- Holds a small servo motor on a robot's forearm and lets it slide to tension its belt by at least 1.5 mm either way.
- Datum: the motor's shaft; x is the sliding direction.
- Motor: 40 mm square, 0.6 kg, behind the plate. Its flange is 5 mm thick, with a 30 mm pilot 3 mm high. Two M4 screws come through the flange from the motor's side, at (−16.3, 16.3) and (16.3, −16.3).
- Forearm: two M4 threads at (0, ±27), above and below a 44 mm high window for the motor.
- Room: for one of the robot's two plates, a recess 55 mm along x and 66 mm across, with 7 mm corners. The other stands on the forearm's rim beside it, where it has more room.
- The belt pulls with up to 51 N at peak torque, 16 to 21° off x.
- Dry, under a cover. Two in each robot, 800 a year.

The motor's screws arrive from behind, so the plate must be their nut. Five millimetres of steel gives M4 seven turns, and an M4 × 10 screw through the 5 mm flange ends flush with the front. The 3 mm pilot also disappears within that thickness.

For tension I cut two slots, 4.5 mm wide, that let the plate move 2 mm either way. As the belt runs up to 21° off the slots, that is worth 2 × cos 21° = 1.9 mm along it. The blank is 46 × 64 mm. With its travel it takes 50 of the recess's 55 mm, and it rests on 10 mm of casting above and below the window.

The centre hole is 30.4 mm, loose on the pilot, since the belt doesn't mind 0.2 mm. Laser cutting, tapping and zinc plating finish it.

CAD program (FreeCAD, mm):

```python
"""Wrist motor plate."""

import math
import FreeCAD as App
import Part
from FreeCAD import Vector

PLATE_T = 5
CLEARANCE = {2.5: 2.9, 3: 3.4, 4: 4.5, 5: 5.5, 6: 6.6, 8: 9, 10: 11}


def polar(radius, angle, x=0, y=0):
    return x + radius * math.cos(math.radians(angle)), y + radius * math.sin(math.radians(angle))


def ring(diameter, count, start=0):
    return [polar(diameter / 2, start + 360 * k / count) for k in range(count)]


def oblong(x0, x1, y0, y1, r, thickness):
    """A flat blank with rounded corners."""
    box = Part.makeBox(x1 - x0, y1 - y0, thickness, Vector(x0, y0, 0))
    corners = [e for e in box.Edges if abs(e.CenterOfMass.z - thickness / 2) < 1e-6]
    return box.makeFillet(r, corners)


MOTOR_PILOT = 30
MOTOR_M = 4
MOTOR_HOLES = ring(46, 2, 135)  # the motor is turned by 90 degrees on the plate
SLOT_PLAY = 2
MOTOR_PLATE_PLAY = 0.4
WRIST_SLOTS = [(0, -27), (0, 27)]
TENSION_M = 4


def bore(d, depth, points=((0, 0),)):
    """Round holes, from z = 0 up."""
    return [Part.makeCylinder(d / 2, depth, Vector(x, y, 0)) for x, y in points]


def slots(points, width, z0, z1):
    """Slots in which a motor slides to tension its belt."""
    r = width / 2
    a, b = Vector(-SLOT_PLAY, -r, z0), Vector(SLOT_PLAY, -r, z0)
    c, d = Vector(SLOT_PLAY, r, z0), Vector(-SLOT_PLAY, r, z0)
    wire = Part.Wire([
        Part.LineSegment(a, b).toShape(),
        Part.Arc(b, Vector(SLOT_PLAY + r, 0, z0), c).toShape(),
        Part.LineSegment(c, d).toShape(),
        Part.Arc(d, Vector(-SLOT_PLAY - r, 0, z0), a).toShape(),
    ])
    slot = Part.Face(wire).extrude(Vector(0, 0, z1 - z0))
    return [slot.translated(Vector(x, y, 0)) for x, y in points]


blank = oblong(-23, 23, -32, 32, 7, PLATE_T)
holes = bore(MOTOR_PILOT + MOTOR_PLATE_PLAY, PLATE_T)
holes += bore(MOTOR_M, PLATE_T, MOTOR_HOLES)
holes += slots(WRIST_SLOTS, CLEARANCE[TENSION_M], 0, PLATE_T)

result = blank.cut(holes)
Part.show(result)
```
